A cam arm on a hose coupling turns on this pin, which carries all of the arm's thrust: 2.2 kN in service and 2.8 kN in the pressure test.

Take the outer face of the upper ear as datum. The upper ear runs from 0 to 13 mm, the arm's slot from 13 to 27 and the lower ear from 27 to 40. Both ears are glass-filled polypropylene, reamed in line to 7.5 H7. Each has a counterbore 8.8 mm across and 3.5 mm deep in its outer face, and the hole's edge on the counterbore's floor is chamfered 0.2 mm to clear a fillet under the head. The arm is 13.6 mm wide with a 7.7 mm hole, and must swing freely.

The pin goes in from the upper side and must stay there for life, also at 50 °C. Hands work close by, so keep it within 2 mm of the upper face and inside the lower one. Expect mud and splashed fertiliser. We use 60,000 a year.

Bending sets the diameter. With the ears reacting at their middles, the test gives 1.4 kN × 8.4 mm = 11.8 N·m, or about 280 MPa at 7.5 mm; a 6 mm pin would see 550. I choose stainless 304 for the splashes. Annealed, it yields at about 215 MPa, so the pin needs the strength of cold-worked wire, to be proved by test.

Cold heading forms the 8.7 mm head, which seats in the counterbore and domes 1.4 mm above the ear. The shank is ground to 7.51 mm, just snug in the ears without straining them. Grip comes from a 4 mm knurl under the head, 7.58 mm over its crests. It bites only the outer part of the upper ear, so smooth shank bears next to the arm.

The last 2 mm taper to 6 mm to find the holes. At 36 mm under the head, the tip ends 0.5 mm inside the lower face.

The model, in FreeCAD:

```python
"""Pivot pin. The underside of the head lies at z = 0."""

import math

import FreeCAD as App
import Part
from FreeCAD import Vector

HEAD_D, HEAD_PROUD, HEAD_DOME = 8.7, 0.2, 1.2
HEAD_SUNK = 3.5
HEAD_ROOT = 0.2
PIN_D, PIN_L, PIN_TIP_D, PIN_LEAD = 7.51, 36, 6, 2  # the shank is ground to 7.5 n6
KNURL_D = 7.58
KNURL_L = 4

rim = HEAD_SUNK + HEAD_PROUD
top = rim + HEAD_DOME
dome_r = ((HEAD_D / 2) ** 2 + HEAD_DOME**2) / (2 * HEAD_DOME)
dome_mid = math.asin(HEAD_D / 2 / dome_r) / 2  # angle from the axis to the middle of the arc

shank = Part.makePolygon([
    Vector(0, 0, top),
    Vector(0, 0, -PIN_L),
    Vector(PIN_TIP_D / 2, 0, -PIN_L),
    Vector(PIN_D / 2, 0, PIN_LEAD - PIN_L),
    Vector(PIN_D / 2, 0, -KNURL_L),
    Vector(KNURL_D / 2, 0, -KNURL_L),
    Vector(KNURL_D / 2, 0, -HEAD_ROOT),
])
root = Part.Arc(
    Vector(KNURL_D / 2, 0, -HEAD_ROOT),
    Vector(
        KNURL_D / 2 + HEAD_ROOT * (1 - math.sqrt(0.5)),
        0,
        -HEAD_ROOT * (1 - math.sqrt(0.5)),
    ),
    Vector(KNURL_D / 2 + HEAD_ROOT, 0, 0),
).toShape()
head = Part.makePolygon([
    Vector(KNURL_D / 2 + HEAD_ROOT, 0, 0),
    Vector(HEAD_D / 2, 0, 0),
    Vector(HEAD_D / 2, 0, rim),
])
dome = Part.Arc(
    Vector(HEAD_D / 2, 0, rim),
    Vector(dome_r * math.sin(dome_mid), 0, top - dome_r * (1 - math.cos(dome_mid))),
    Vector(0, 0, top),
).toShape()

profile = Part.Face(Part.Wire(shank.Edges + [root] + head.Edges + [dome]))
result = profile.revolve(Vector(0, 0, 0), Vector(0, 0, 1), 360)
Part.show(result)
```
